One piece, two jobs: hold a piston on its rod, and close off the air for a soft landing at the end of the stroke.

Measure rearward from the piston's rear face. The rod's M8 end projects 10.5 mm. On the return stroke air pushes the piston against the nut with up to 1,450 N.

The cap behind has a bore of 17.5 mm, and with the piston landed there is 21 mm to its floor. A rubber cushion seal for a 16 mm spear sits in it, with its lip 4 mm behind the landed piston's face. The lip should be closed for about the last 10 mm of travel. It must meet no edge, and no lead-in steeper than 20°. A spanner has to reach the nut from the rear. 1,000 a year.

The nut is simply made long enough to be the spear. Free-cutting brass turns to a smooth surface for the rubber lip, and a lathe makes everything but the flats.

It is 16 mm in diameter and 19 mm long, which leaves 2 mm to the floor of the cap's bore. The last 5.5 mm taper at 20° to a 12 mm nose. That leaves 13.5 mm of full diameter, and with the lip 4 mm from the piston the cushion works over 9.5 mm.

The blind M8 thread is 12.5 mm deep, so the rod's 10.5 mm engage fully and no air leaks through the middle.

Two flats, 10 mm across and 3.5 mm long, are milled on the nose. They end where the taper is still 14.5 mm across, inside the lip's reach, so the rubber never touches their corners.

The part in CadQuery (millimetres):

```python
"""Piston nut."""

import math
import cadquery as cq

PITCH = {2: 0.4, 2.5: 0.45, 3: 0.5, 5: 0.8, 6: 1.0, 8: 1.25}
DRILL_POINT = 140
LEAD_IN = 0.4  # chamfer at the mouths of tapped and reamed holes
EDGE = 0.4
SEAL_SLOPE = 20  # of every lead-in that a seal passes, ISO 3601-2
SPEAR_D, SPEAR_L, SPEAR_THREAD, SPEAR_FLATS, SPEAR_LEAD = 16, 19, 12.5, (10, 3.5), 5.5  # the piston's nut is the cushion's spear; its flats (across, long) end within the lead-in, clear of the seal's lip


def turned(corners):
    """A solid of revolution about z from corners (radius, z)."""
    return cq.Workplane("XZ").polyline(corners).close().revolve(360, (0, 0), (0, 1))


def point_of(d):
    return d / 2 / math.tan(math.radians(DRILL_POINT / 2))


def tap_drill(d):
    return round(d - PITCH[d] + 1e-6, 2 if d < 3 else 1)


def pilot_depth(d, depth):
    return depth + 1.6 * PITCH[d]


def tapped(d, depth):
    """A tapped hole: the thread at its major diameter, and the tap drill beyond it."""
    core, deep = tap_drill(d), pilot_depth(d, depth)
    lead = min(LEAD_IN, d / 12)
    return turned([(0, 0), (d / 2 + lead, 0), (d / 2, lead), (d / 2, depth), (core / 2, depth), (core / 2, deep), (0, deep + point_of(core))])


def seal_lead(length):
    """How far a lead-in of that length opens."""
    return length * math.tan(math.radians(SEAL_SLOPE))


def spear_profile():
    r = SPEAR_D / 2
    return [(0, 0), (r - EDGE, 0), (r, EDGE), (r, SPEAR_L - SPEAR_LEAD), (r - seal_lead(SPEAR_LEAD), SPEAR_L), (0, SPEAR_L)]


across, length = SPEAR_FLATS
flats = (
    cq.Workplane("XY", origin=(0, 0, SPEAR_L - length))
    .pushPoints([(0, side * (across + SPEAR_D) / 2) for side in (1, -1)])
    .rect(SPEAR_D, SPEAR_D)
    .extrude(length)
)
nut = turned(spear_profile()).cut(tapped(8, SPEAR_THREAD)).cut(flats)

result = nut
```
